Paper sticks, 10 mm by 300 mm, roll one at a time off a ramp, and this part catches each lying level and swings it upright by 90 degrees, so that it drops endwise into a guide. The pivot is level and crosses the stick's axis. Seen along the lying stick from that axis, the ramp's edge is 18 mm to the left and 21 mm up, and the hopper's plates also end 18 mm to the left. A 12 mm thick drive crank lies against this part's right side, 21 mm from the axis, from 20 to 58 mm along the stick and up to 30 mm high. A dome of 18 mm radius round the pivot holds the stick's end back during the swing. The drive gives 3 N m if jammed. 300 a year.

The stick must point at the pivot, or it misses the guide when upright. A right-angled vee does this without adjustment: its root lies 10 / √2 = 7.1 mm below the axis, so a 10 mm stick settles exactly on it.

The left side of the vee ends in a lip 15 mm out, low enough for the stick to roll over and about 2 mm clear of the hopper. The right side turns up into a wall that reaches 50 mm above the axis. It stops the rolling stick, and its outer face at 21 mm is where the crank is welded.

The trough is 280 mm long and begins 20 mm from the pivot, 2 mm clear of the dome. Sheet of 1 mm 304, laser cut and folded, is stiff enough: a jam puts 10 N on the far end, and the wall alone sees 10 × 242 / (37² / 6) = 11 MPa.

The part in CadQuery (millimetres):

```python
"""Stick cradle. A stick in its vee points at the pivot."""

import math
import cadquery as cq

STICK = (10, 300)
CRADLE_Y = (20, 300)
CRADLE_T = 1
CRADLE_SIDES = (-15, 20, 50)

(lip, wall, height), depth = CRADLE_SIDES, STICK[0] / math.sqrt(2)
middle = sum(CRADLE_Y) / 2
skew = CRADLE_T / math.sqrt(2)

near = [(wall, height), (wall, wall - depth), (0, -depth), (lip, -lip - depth)]
far = [
    (wall + CRADLE_T, height),
    (wall + CRADLE_T, wall + CRADLE_T - depth - 2 * skew),
    (0, -depth - 2 * skew),
    (lip - skew, -lip - depth - skew),
]


def bends(side):
    """Selects the edges at the two bends on one side of the sheet."""
    a, b = (cq.selectors.NearestToPointSelector((x, middle, z)) for x, z in side[1:3])
    return a + b


result = (
    cq.Workplane("XZ", origin=(0, CRADLE_Y[1], 0))
    .polyline(near + far[::-1])
    .close()
    .extrude(CRADLE_Y[1] - CRADLE_Y[0])
    .edges(bends(near))
    .fillet(CRADLE_T)
    .edges(bends(far))
    .fillet(2 * CRADLE_T)
)
```
